- Locates a floating bronze bearing sleeve in a turbocharger housing, so that it neither turns nor slides.
- All distances are radial, from the shaft's axis. The housing has an M8 x 1 thread from 8.5 to 17 mm and a flat seat at 18 mm. A lock washer 0.8 mm thick and 13 mm across lies on the seat.
- The sleeve's wall runs from 4.5 to 8 mm. Its hole is 5 mm, countersunk to 6 mm at the outside.
- A shaft journal of 4.49 mm radius slides past during assembly and must not touch.
- Access is only through a 14.5 mm drain bore, in line with the thread. Oil drains past the head in service.
- The sleeve pushes sideways with up to 200 N.
- 20,000 a year; hot engine oil.

Reach decides the length. The pin is 13.8 mm long under its head, so with the washer its tip stops 5.0 mm from the axis, 0.5 mm clear of the passing journal.

The tip is ground to 4.98 mm. That leaves 0.02 mm of play in the sleeve's hole, enough for the sleeve to float. The end tapers to 4 mm and finds the countersink unseen. If all 200 N acted at the end of the full diameter, 2.8 mm from the thread's end, bending would be 200 × 2.8/12.1 = 46 MPa, little for class 10.9 steel.

The head is 12 mm across and 4 mm high, with a socket for a 5 mm key, so it passes down the drain bore and is tightened from outside. Cold heading from 23MnB4 wire and thread rolling suit 20,000 a year. The steps all shrink towards the tip, so the blank leaves the die.

The part in OpenSCAD (millimetres):

```openscad
// Bearing pin. Z = 0 is the underside of the head, 18.8 mm from the shaft's axis; the tip points to -Z, towards that axis.

$fn = 96;

EDGE = 0.5;
LEAD_IN = 1;
PIN_PLAY = 0.02;
PIN_HOLE = 5;
PIN_POINT_D = 4;
PIN_THREAD = 8;
PIN_SHANK = 10.5;
PIN_L = 13.8;
PIN_HEAD_D = 12;
PIN_HEAD_H = 4;
PIN_KEY = 5;
PIN_KEY_H = 3;

eps = 0.01;

tip = (PIN_HOLE - PIN_PLAY) / 2;

module pin() {
    rotate_extrude()
        polygon([
            [0, -PIN_L], [PIN_POINT_D / 2, -PIN_L], [tip, EDGE - PIN_L], [tip, -PIN_SHANK],
            [PIN_THREAD / 2, LEAD_IN - PIN_SHANK], [PIN_THREAD / 2, 0], [PIN_HEAD_D / 2, 0],
            [PIN_HEAD_D / 2, PIN_HEAD_H - EDGE], [PIN_HEAD_D / 2 - EDGE, PIN_HEAD_H], [0, PIN_HEAD_H],
        ]);
}

// for a 5 mm hexagon key
module key() {
    translate([0, 0, PIN_HEAD_H - PIN_KEY_H])
        cylinder(d = PIN_KEY / cos(30), h = PIN_KEY_H + eps, $fn = 6);
}

difference() {
    pin();
    key();
}
```
